Please design the lid of a wheel gearbox that also swings as the suspension arm of a robot vacuum. One shape must serve left and right arms, which are turned over.

Datum: pivot axis x = 0, wheel axle x = 57.4; z = 0 at the motor's face, outward positive.
- Case: rim at z 11.5, round a room of radius 12.3 at the pivot and 16 at the axle; a tongue 1.05 mm outside that room rises to z 12.9. Screws 2.2 mm at (17, ±12.2), (45.5, ±14.2).
- Gear pins: 2 mm, at x 10, 22.6, 38.2, ending at z 15; gear hubs end at z 12.3.
- Axle bush: 8 x 12 x 6, from z 13.
- Pivot bearing: 8.3 mm bore, z 17.6 to 20.8.
- Wheel hub: its boss, 12 mm across, starts at z 22.4; its rim, 47 mm inside, starts at z 17.
- Switch lever: 22 to 25 mm above the pivot, z over 12.5; press it to x = 9.3 at 18° of swing.

The bush carries up to 46 N. Keep grease in, hair out. 100,000 a year.

Acetal suits a part that is lid, bearing and pivot at once: it slides well in the plain pivot bearing and hardly swells, so the pins stay at their distances. Injection moulding forms all the seats in one piece.

A 2 mm plate covers the gears. Its skirt laps the case's tongue by 1.4 mm with 0.1 mm of gap, which keeps the grease in. The three pins enter blind seats of 1.98 mm, whose faces leave the gear hubs 0.15 mm of end play.

The bush is pressed into an 11.94 mm seat, up to a lip. Round it stands a ring, 5 mm high, that runs inside the wheel's hub and makes hair take a longer way to the axle. The pivot is a hollow 8 mm stub, cored to keep its wall even.

An ear with a 2 mm radius sits 23.5 mm from the pivot. At 18° it has moved 7.3 mm, and its radius brings its edge to the lever's switching point. There is one above and one below, so the lid fits both sides.

CAD program (OpenSCAD, mm):

```openscad
// Wheel gear lid. Symmetric about y = 0; near the end of the drop its upper ear presses the drop switch.

$fn = 96;
eps = 0.01;

DRAFT = 1;
THIN_WALL = 2;
SIDES = [1, -1];  // the two sides of the line from pivot to axle
SMALL_CLEAR = 2.5;
WHEEL_TRAIN = [[0.5, 12, 28], [0.6, 12, 30], [0.6, 12, 40], [0.8, 12, 36]];
PIN_L = 14;
PIN_Z = 1;
PIN_SEAT = 1.98;
CASE_WALL = 2.2;
CASE_LIP = 1.5;
END_PLAY = 0.15;

// Distance of shaft k from the motor.
function centre(train, k) =
    k == 0 ? 0 : centre(train, k - 1) + train[k - 1][0] * (train[k - 1][1] + train[k - 1][2]) / 2;

ARM = centre(WHEEL_TRAIN, len(WHEEL_TRAIN));
ARM_X = 90;
ARM_ROOM = [[0, 12.3], [ARM, 16]];
ARM_DEPTH = 13;
ARM_LAYERS = [[3, 6.5], [7.2, 12]];
ARM_SCREWS = [for (p = [[17, 12.2], [45.5, 14.2]], s = SIDES) [p[0], s * p[1]]];
EAR = 23.5;  // on the lid, for the drop switch
EAR_R = 2;
TRUNNION_D = 8;
BUSH_Z = ARM_DEPTH;
BUSH_L = 6;
FLAT_Z = [22.2, 28];
WELL = [[89.7, -35], [125.5, -35], [125.5, 40], [107.6, 40], [107.6, 73], [89.7, 73]];

HERE = [[0, 0]];
ARM_ENDS = [ARM_LAYERS[0][0] - 0.3, ARM_LAYERS[1][1] + 0.3];
ARM_PINS = [for (k = [1 : len(WHEEL_TRAIN) - 1]) [centre(WHEEL_TRAIN, k), 0]];

axle = [[ARM, 0]];
top = ARM_DEPTH + THIN_WALL;
wall = WELL[3][0] - ARM_X;
joint = ARM_DEPTH - CASE_LIP;

// Revolves a profile of [radius, z] at each place.
module turned(profile, at = HERE)
    for (p = at)
        translate([p[0], p[1], 0])
            rotate_extrude()
                polygon(profile);

// Round bosses that have diameter d at their tip z1; the root reaches eps beyond z0.
module post(at, d, z0, z1, angle = DRAFT) {
    root = d / 2 + abs(z1 - z0) * tan(angle);
    back = z0 - sign(z1 - z0) * eps;
    turned([[0, back], [root, back], [root, z0], [d / 2, z1], [0, z1]], at);
}

// Holes from the mouth z0 to z1, with a lead-in; the mouth reaches eps beyond z0.
module bore(at, d, z0, z1, lead = 0) {
    way = sign(z1 - z0);
    turned([
        [0, z0 - way * eps],
        [d / 2 + lead, z0 - way * eps],
        [d / 2 + lead, z0],
        if (lead > 0) [d / 2, z0 + way * lead],
        [d / 2, z1],
        [0, z1]
    ], at);
}

// Block round a row of circles [x, r], narrowing upwards by the draft angle.
module row(circles, grow, z0, z1, angle = DRAFT)
    hull()
        for (c = circles)
            translate([c[0], 0, z0])
                cylinder(h = z1 - z0, r1 = c[1] + grow, r2 = c[1] + grow - (z1 - z0) * tan(angle), $fn = 192);

module ear_bar()
    hull()
        for (s = SIDES)
            translate([0, s * EAR, joint])
                cylinder(h = top - joint, r1 = EAR_R, r2 = EAR_R - (top - joint) * tan(DRAFT));

// Its skirt laps the case's tongue and keeps the grease in.
module gear_lid()
    difference() {
        union() {
            ear_bar();
            row(ARM_ROOM, CASE_WALL - 0.05, joint, top);
        }
        row(ARM_ROOM, 1.15, joint - eps, ARM_DEPTH, 0);
    }

difference() {
    union() {
        gear_lid();
        post(ARM_PINS, 5, ARM_DEPTH + 1, ARM_ENDS[1] + END_PLAY);
        post(ARM_PINS, 4.4, top, top + 1.1);
        // outer pivot
        turned([
            [0, top - eps], [5.5, top - eps], [5.5, top], [5.4, wall - 0.2],
            [TRUNNION_D / 2, wall - 0.2], [TRUNNION_D / 2 - 0.05, wall + 3.5], [0, wall + 3.5]
        ]);
        post(axle, 16, top, FLAT_Z[0] - 0.2);
        // labyrinth ring against hair
        turned([
            [11.4, top - eps], [12.8, top - eps], [12.8, top],
            [12.7, top + 5], [11.5, top + 5], [11.4, top]
        ], axle);
    }
    bore(ARM_PINS, PIN_SEAT, ARM_ENDS[1] + END_PLAY, PIN_Z + PIN_L + 0.05, 0.3);
    bore(ARM_SCREWS, SMALL_CLEAR, top, ARM_DEPTH - eps);
    post(HERE, 4.4, ARM_DEPTH, wall + 1.7);
    bore(axle, 11.94, BUSH_Z, BUSH_Z + BUSH_L, 0.3);  // seat of a sintered bush 8 x 12 x 6, which is pressed against the lip
    bore(axle, 9.6, BUSH_Z, FLAT_Z[0]);
}
```
